This part carries everything in a water-driven pool cleaner; we need 100,000 a year. Datum: floor level on the machine's centreline, level with the midpoint between the right wheels; x forward, y left, z up, in mm.

- Wheel axes at z 85: right at x ±118, left at x -16.4. Axle blocks, 28 x 18.4 x 8 high, centre on y ±67, each with two 4.2 mm screws 15 apart along x.
- Drive shaft at x 50.8, z 85, with 24 x 6 bearings at y ±71. Gear centres are 67.2, -0.2/+0.25, without setting.
- Turbine, 84 across and 20 wide, at y -48.
- Suction throat, 57 bore, at (-26, -10); feed pipe at (-93, -10). The distributor's top is at z 57.
- Swing arm, 16.8 wide at y -68, on a 5 mm pin at x -34, z 53. Its stub, 13 across at x 0, rises 15. Its spring pushes up with 16 N at (-52, -67).
- Screwed on the deck with 4.2 mm screws: vacuum tube at (15.5, -10), (-46.8, 25.9) and (-46.8, -45.9); feed pipe at (-93, -32) and (-93, 12); turbine cover at (70, -26) and (-1, -57).
- On posts, also with 4.2 mm screws: bearing straps at x 30.8 and 70.8, y ±71, z 97; shaft shield at x 32.8 and 68.8, y 57, z 93.5.
- From below, also with 4.2 mm screws: distributor at (-76, 21), (-80, -42) and (14, 18), z 57; bottom shell at (26, -2), (18, 52) and (-99, -52), z 66.
- Top cover: one 3.5 mm screw at (30.5, -19), z 163.
- The barb for the turbine's feed tube comes up through the deck at (-60, -33). The thrust nozzle's retainer, 22 wide, stands at x -112 to -115.5, y -10, and reaches up to z 78.2.

One wheel may take 100 N. Chlorinated water floods it all.

The gear centres decide the layout: axle seats and bearing saddles belong in one piece, shaped by one mould. I put a flat deck at z 81, so the 8 mm blocks lie centred on the wheel axes. Two hollow dowels per axle, 7.2 mm across and 2.5 mm high, locate each block, and its screws pass through them. The shaft bearings drop into U-shaped saddles, open upward.

Injection-moulded ABS suits the volume and the water. The deck is 2.5 mm thick, with a skirt and 10 mm deep ribs below. A rib runs inward from the skirt under every axle screw, where the 100 N arrives.

The mould parts at the deck, and nearly everything draws up or down. One slide forms both holes for the arm's pin. A side panel with an open-bottomed slot lets the stub rise its 15 mm, and a shallow cup holds the spring. The turbine dips through an 88 x 28 mm window, and further windows drain the deck.

The part in FreeCAD (millimetres):

```python
"""Frame."""

import math
import FreeCAD as App
import Part
from FreeCAD import Vector

WALL, DRAFT = 2.5, 1
BOSS_D, BOSS_H, PILOT_D, CLEAR_D = 8.6, 10, 3.3, 4.5  # for 4.2 mm thread-forming screws
SMALL_BOSS_D = 7.2
SMALL_PILOT_D = 2.7
TYRE_R = 85
AXLE_Z, FRONT_X, REAR_X = TYRE_R, 118, -118
MODULE = 0.8
RING_TEETH = 180
PINION_TEETH = 12
MESH = MODULE * (RING_TEETH - PINION_TEETH) / 2
SHAFT_X = FRONT_X - MESH
LEFT_X = SHAFT_X - MESH
IDLER_X = 0
IDLER_Z = 53
BEARING_BORE = 13
STUB_D = BEARING_BORE - 0.06
BLOCK_W, BLOCK_L, BLOCK_H, BLOCK_Y, BLOCK_PITCH = 28, 18.4, 8, 67, 15
DOWEL_D = 7.2
DOWEL_H = 2.5
PIVOT_X = -34
PIVOT_D = 5
SWING_Y = -68
SWING_W = 16.8
SWING_T = 4
SWING_RANGE = 8
SWING_LIFT, SWING_FLOAT = 15, 1.5  # the small wheel rises to follow 3 mm of tyre wear, and floats fore and aft to bear on both tyres
SPRING_X, SPRING_Y, SWING_TAIL_X = -52, -67, -66
SPRING_D = 10
SHAFT_BEARING_D, SHAFT_BEARING_W, SADDLE_Y = 24, 6, 71  # size 6901
STRAP_W = 10
STRAP_PITCH = 40
TURBINE_Y = -48
SPACER_D = 16
HOOD_R = 46.5
HOOD_W = 33
HOOD_LUGS = [(70, -26), (-1, -57)]
SHIELD_Z = 96
SHIELD_SCREW_Y = 57
SHIELD_PITCH = 36
HALF_W, NOSE_X, TAIL_X, CORNER_R = 80, (149, 79), (-172, -60), 6.5
SEAM_Z = 103
TUBE_X, TUBE_Y, PIPE_X = -26, -10, -93
POST_AT = (30.5, -19)
POST_Z = 163
POST_D = 15
POST_TIP_H = 9
THROAT_D = 57
SHELL_POSTS = [(26, -2), (18, 52), (-99, -52)]
WELL_Z = 66
PANEL_X, PANEL_Z = (-46, 26), 26
DECK_Z, DECK_INSET, RIB_H = AXLE_Z - BLOCK_H / 2, 4.2, 10
UNDER_Z = DECK_Z - WALL
DRAINS = [(-27, 41, 37, 14), (-59, 41, 11, 14), (-72, 39, 6, 10), (-52, 62, 9, 12), (7, 63, 11, 14)]  # x, y, length, width
DECK_RIBS = [((26, -8), (26, 72)), ((74, -29), (74, 60)), ((-72.5, 52), (26, 52)), ((74, -12), (113, -12)), ((74, -28), (120, -28)), ((110.5, -52), (130.5, -52)),
             ((-132, -34), (-84, -60)), ((-84, -59), (-84, -74))]
AXLE_RIB_ENDS = [-28, -52, -37.5, -45.5, 52, 52]  # y of the rib under each axle screw
DUCT_TOP_Z = 57
COLUMN_D = 25
DUCT_EARS = [(-76, 21), (-80, -42), (14, 18)]
BALL_X = -112
DRIVE_BARB_AT = (-60, -33)
DRIVE_TUBE_D = 11
LUG_R = 41.5
LUG_D = 14
LUG_ANGLES = (0, 120, 240)
LUGS = [(TUBE_X + LUG_R * math.cos(math.radians(a)), TUBE_Y + LUG_R * math.sin(math.radians(a))) for a in LUG_ANGLES]
FOOT_PITCH = 44


def slope(degrees):
    return math.tan(math.radians(degrees))


def corner(points, i):
    """The ways from a corner to its two neighbours and inward, and half its angle."""
    u = (points[i - 1] - points[i]).normalize()
    v = (points[(i + 1) % len(points)] - points[i]).normalize()
    return u, v, (u + v).normalize(), u.getAngle(v) / 2


def outline(points, radii):
    """A closed wire of straight lines, with a radius for each corner."""
    edges, starts, ends = [], [], []
    for i, (p, r) in enumerate(zip(points, radii)):
        u, v, inward, half = corner(points, i)
        reach = r / math.tan(half)
        starts.append(p + u * reach)
        ends.append(p + v * reach)
        if i:
            edges.append(Part.LineSegment(ends[i - 1], starts[i]).toShape())
        if r:
            middle = p + inward * (r / math.sin(half) - r)
            edges.append(Part.Arc(starts[i], middle, ends[i]).toShape())
    edges.append(Part.LineSegment(ends[-1], starts[0]).toShape())
    return Part.Wire(edges)


def peg(root, tip, d, draft=DRAFT):
    """A round boss or core pin, d across at its root."""
    root, r = Vector(*root), d / 2
    way = Vector(*tip) - root
    if draft:
        return Part.makeCone(r, r - way.Length * slope(draft), way.Length, root, way)
    return Part.makeCylinder(r, way.Length, root, way)


def hole(mouth, end, d, draft=0):
    return peg(mouth, end, d, draft)


def pad(x, y, length, width, z0, z1, radius=0, angle=0, draft=DRAFT):
    """A rectangular pad, rib or pocket that narrows from z0 toward z1."""
    place = App.Placement(Vector(x, y, 0), App.Rotation(Vector(0, 0, 1), angle))
    sections = []
    for z, less in ((z0, 0), (z1, abs(z1 - z0) * slope(draft))):
        l, w = length / 2 - less, width / 2 - less
        points = [place.multVec(Vector(i * l, j * w, z)) for i, j in ((-1, -1), (1, -1), (1, 1), (-1, 1))]
        sections.append(outline(points, [radius - less if radius else 0] * 4))
    return Part.makeLoft(sections, True, True)


def rib(a, b, z0, z1, t=2):
    return pad((a[0] + b[0]) / 2, (a[1] + b[1]) / 2, math.dist(a, b), t, z0, z1, angle=math.degrees(math.atan2(b[1] - a[1], b[0] - a[0])))


def plan(inset, z, less=0):
    """The body's outline seen from above, drawn in by the draft."""
    points = [Vector(TAIL_X[0], -HALF_W, z), Vector(NOSE_X[0], -HALF_W, z), Vector(NOSE_X[1], HALF_W, z), Vector(TAIL_X[1], HALF_W, z)]
    moved = []
    for i, p in enumerate(points):
        u, v, inward, half = corner(points, i)
        moved.append(p + inward * ((inset + less) / math.sin(half)))
    return outline(moved, [max(CORNER_R - inset, 2.5) - less] * 4)


AXLES = [(FRONT_X, -1), (REAR_X, -1), (LEFT_X, 1)]
AXLE_SCREWS = [(x + k * BLOCK_PITCH / 2, side * BLOCK_Y) for x, side in AXLES for k in (-1, 1)]
STRAP_SCREWS = [(SHAFT_X + k * STRAP_PITCH / 2, side * SADDLE_Y) for side in (-1, 1) for k in (-1, 1)]
SHIELD_SCREWS = [(SHAFT_X + k * SHIELD_PITCH / 2, SHIELD_SCREW_Y) for k in (-1, 1)]
FOOT_SCREWS = [(PIPE_X, TUBE_Y + k * FOOT_PITCH / 2) for k in (-1, 1)]
DECK_SCREWS = AXLE_SCREWS + LUGS + HOOD_LUGS + FOOT_SCREWS
STRAP_Z = AXLE_Z + SHAFT_BEARING_D / 2
PANEL_Y = SWING_Y - SWING_W / 2 - 0.2
PIVOT_LUG_Y = SWING_Y + SWING_W / 2 + 0.2


def cradle(radius, y0, y1, top=STRAP_Z):
    """A U-shaped room along the shaft, open upward."""
    flare = (top - AXLE_Z) * slope(DRAFT)
    left, right = Vector(SHAFT_X - radius, y0, AXLE_Z), Vector(SHAFT_X + radius, y0, AXLE_Z)
    bottom = Part.Arc(left, Vector(SHAFT_X, y0, AXLE_Z - radius), right).toShape()
    sides = Part.makePolygon([right, Vector(SHAFT_X + radius + flare, y0, top), Vector(SHAFT_X - radius - flare, y0, top), left])
    return Part.Face(Part.Wire([bottom] + sides.Edges)).extrude(Vector(0, y1 - y0, 0))


trough_r, trough_y = SPACER_D / 2 + 1.5, TURBINE_Y + HOOD_W / 2 - WALL
bodies, tools = [], []

# Deck with its skirt and ribs
skirt_z = UNDER_Z - RIB_H
deck = Part.makeLoft([plan(DECK_INSET, DECK_Z), plan(DECK_INSET, skirt_z, (RIB_H + WALL) * slope(DRAFT))], True, True)
room = Part.makeLoft([plan(DECK_INSET + WALL, skirt_z), plan(DECK_INSET + WALL, UNDER_Z, RIB_H * slope(DRAFT))], True, True)
frame = deck.cut(room)
for a, b in DECK_RIBS:
    bodies.append(rib(a, b, UNDER_Z, UNDER_Z - RIB_H))
for (x, y), end in zip(AXLE_SCREWS, AXLE_RIB_ENDS):
    bodies.append(rib((x, math.copysign(HALF_W - DECK_INSET - WALL / 2, y)), (x, end), UNDER_Z, UNDER_Z - RIB_H))
bodies.append(peg((TUBE_X, TUBE_Y, UNDER_Z), (TUBE_X, TUBE_Y, DUCT_TOP_Z), THROAT_D + 2 * WALL + 0.8))

# Trough under the shaft, and the two bearing saddles
trough = Part.makeCylinder(trough_r + WALL, 2 * SADDLE_Y, Vector(SHAFT_X, -SADDLE_Y, AXLE_Z), Vector(0, 1, 0))
bodies.append(trough.common(Part.makeBox(40, 2 * HALF_W, 40, Vector(SHAFT_X - 20, -HALF_W, DECK_Z - 40))))
for side in (-1, 1):
    bodies.append(pad(SHAFT_X, side * SADDLE_Y, SHAFT_BEARING_D + 2 * WALL + 0.6, STRAP_W, DECK_Z, STRAP_Z, draft=0.6))
    belly = pad(SHAFT_X, side * SADDLE_Y, SHAFT_BEARING_D + 2 * WALL + 0.6, STRAP_W, DECK_Z, AXLE_Z - 16, draft=0.6)
    bodies.append(belly.common(peg((SHAFT_X, -HALF_W, AXLE_Z), (SHAFT_X, HALF_W, AXLE_Z), SHAFT_BEARING_D + 2 * WALL + 0.4, 0)))

# Bosses and posts
for x, y in STRAP_SCREWS:
    bodies.append(peg((x, y, DECK_Z), (x, y, STRAP_Z), BOSS_D))
    bodies.append(rib((x, y), (x + math.copysign(7, SHAFT_X - x), y), DECK_Z, STRAP_Z))
for x, y in SHIELD_SCREWS:
    bodies.append(peg((x, y, DECK_Z), (x, y, SHIELD_Z - WALL), BOSS_D))
for x, y in DECK_SCREWS:
    bodies.append(peg((x, y, UNDER_Z), (x, y, UNDER_Z - BOSS_H), BOSS_D))
for spots, z in ((SHELL_POSTS, WELL_Z), (DUCT_EARS, DUCT_TOP_Z)):
    for x, y in spots:
        bodies.append(peg((x, y, UNDER_Z), (x, y, z), BOSS_D + 0.4))
bodies.append(peg((*POST_AT, DECK_Z), (*POST_AT, POST_Z - POST_TIP_H), POST_D))
bodies.append(peg((*POST_AT, POST_Z - POST_TIP_H), (*POST_AT, POST_Z), SMALL_BOSS_D + 0.6))
for x, side in AXLES:
    for k in (-1, 1):
        bodies.append(pad(x + k * (BLOCK_W / 2 + 1.3), side * (BLOCK_Y + 3), 2, 10, DECK_Z, DECK_Z + 3))
    bodies.append(pad(x, side * (BLOCK_Y - BLOCK_L / 2 - 1.2), BLOCK_W - 12, 2, DECK_Z, DECK_Z + 3))
for x, y in AXLE_SCREWS:
    r = DOWEL_D / 2
    dowel = Part.makeCone(r, r - 0.02, DOWEL_H - 0.4, Vector(x, y, DECK_Z))
    dowel = dowel.fuse(Part.makeCone(r - 0.02, r - 0.4, 0.4, Vector(x, y, DECK_Z + DOWEL_H - 0.4)))
    bodies.append(dowel.cut(Part.makeCone(CLEAR_D / 2 - 0.1, CLEAR_D / 2 - 0.05, DOWEL_H, Vector(x, y, DECK_Z))))
rim = Part.makeCylinder(LUG_D / 2 + 1.8, 2).cut(Part.makeCylinder(LUG_D / 2 + 0.3, 2))
rim = rim.common(Part.makeBox(LUG_D, 2 * LUG_D, 2, Vector(3.5, -LUG_D, 0)))
for (x, y), angle in zip(LUGS, LUG_ANGLES):
    bodies.append(rim.rotated(Vector(0, 0, 0), Vector(0, 0, 1), angle).translated(Vector(x, y, DECK_Z)))

# Side panel, pivot lug, spring cup and stop for the swing axle
panel_x, panel_l = sum(PANEL_X) / 2, PANEL_X[1] - PANEL_X[0] + 2 * (DECK_Z - PANEL_Z) * slope(0.6)
for z in (SEAM_Z - 0.3, PANEL_Z):
    bodies.append(pad(panel_x, PANEL_Y - 1.5, panel_l, 3.6, DECK_Z, z, draft=0.6))
bodies.append(pad(panel_x, PANEL_Y + 1, panel_l - 1, 4, DECK_Z, UNDER_Z - RIB_H, draft=0.6))
bodies.append(pad(PIVOT_X, PIVOT_LUG_Y + 1.5, 20, 3.6, UNDER_Z, IDLER_Z - 7, draft=0.6))
bodies.append(peg((SPRING_X, SPRING_Y, UNDER_Z), (SPRING_X, SPRING_Y, UNDER_Z - 3), SPRING_D + 4.6))
tools.append(hole((SPRING_X, SPRING_Y, UNDER_Z - 3), (SPRING_X, SPRING_Y, UNDER_Z), SPRING_D + 1.2, 2))
stop = App.Rotation(Vector(0, 0, 1), -SWING_RANGE).multVec(Vector(SWING_TAIL_X + 3 - PIVOT_X, SWING_T / 2, 0))
bodies.append(pad(PIVOT_X + stop.x + 1.1, SWING_Y - 1, 2.9, 12, UNDER_Z, IDLER_Z + stop.y))
half, top = STUB_D / 2 + SWING_FLOAT + 1, IDLER_Z + SWING_LIFT + STUB_D / 2 + 0.5
slot = outline([Vector(IDLER_X - half - 1.3, SWING_Y, 0), Vector(IDLER_X + half + 1.3, SWING_Y, 0),
                Vector(IDLER_X + half, SWING_Y, top), Vector(IDLER_X - half, SWING_Y, top)], (0, 0, STUB_D / 2, STUB_D / 2))
tools.append(Part.Face(slot).extrude(Vector(0, -SWING_W, 0)))
tools.append(hole((PIVOT_X, -HALF_W - 5, IDLER_Z), (PIVOT_X, PIVOT_LUG_Y + 4, IDLER_Z), PIVOT_D + 0.15))

# Rooms for the shaft and its bearings
tools.append(cradle(trough_r, -HALF_W, HALF_W))
for side in (-1, 1):
    seat = pad(SHAFT_X, side * SADDLE_Y, 40, SHAFT_BEARING_W + 0.25, AXLE_Z - 13, STRAP_Z, draft=-0.6)
    tools.append(seat.common(cradle(SHAFT_BEARING_D / 2, -HALF_W, HALF_W)))

# Windows and holes
tools.append(pad(SHAFT_X, TURBINE_Y, 2 * (HOOD_R - WALL), 2 * (trough_y - TURBINE_Y), DECK_Z, UNDER_Z - RIB_H, 1, draft=-DRAFT))
tools.append(hole((TUBE_X, TUBE_Y, DECK_Z), (TUBE_X, TUBE_Y, DUCT_TOP_Z), THROAT_D, -0.6))
tools.append(hole((PIPE_X, TUBE_Y, DECK_Z), (PIPE_X, TUBE_Y, UNDER_Z), COLUMN_D - 0.3))
tools.append(hole((*DRIVE_BARB_AT, DECK_Z), (*DRIVE_BARB_AT, UNDER_Z), DRIVE_TUBE_D))
tools.append(pad(BALL_X - 6, TUBE_Y, 26, 24, UNDER_Z, UNDER_Z - RIB_H, draft=-DRAFT))
for x, y, length, width in DRAINS:
    tools.append(pad(x, y, length, width, DECK_Z, UNDER_Z, 1.5, draft=0))
tools.append(hole((*POST_AT, UNDER_Z), (*POST_AT, POST_Z - POST_TIP_H - WALL), POST_D - 2 * WALL, DRAFT))
tools.append(hole((*POST_AT, POST_Z), (*POST_AT, POST_Z - POST_TIP_H), SMALL_PILOT_D + 0.1, 0.6))
for spots, z in ((STRAP_SCREWS, STRAP_Z), (SHIELD_SCREWS, SHIELD_Z - WALL), (DECK_SCREWS, UNDER_Z - BOSS_H), (SHELL_POSTS, WELL_Z), (DUCT_EARS, DUCT_TOP_Z)):
    for x, y in spots:
        tools.append(hole((x, y, z), (x, y, DECK_Z), PILOT_D + 0.15, 0.6))

for body in bodies:
    frame = frame.fuse(body)
frame = frame.removeSplitter()
for tool in tools:
    frame = frame.cut(tool)

result = frame.removeSplitter()
Part.show(result)
```
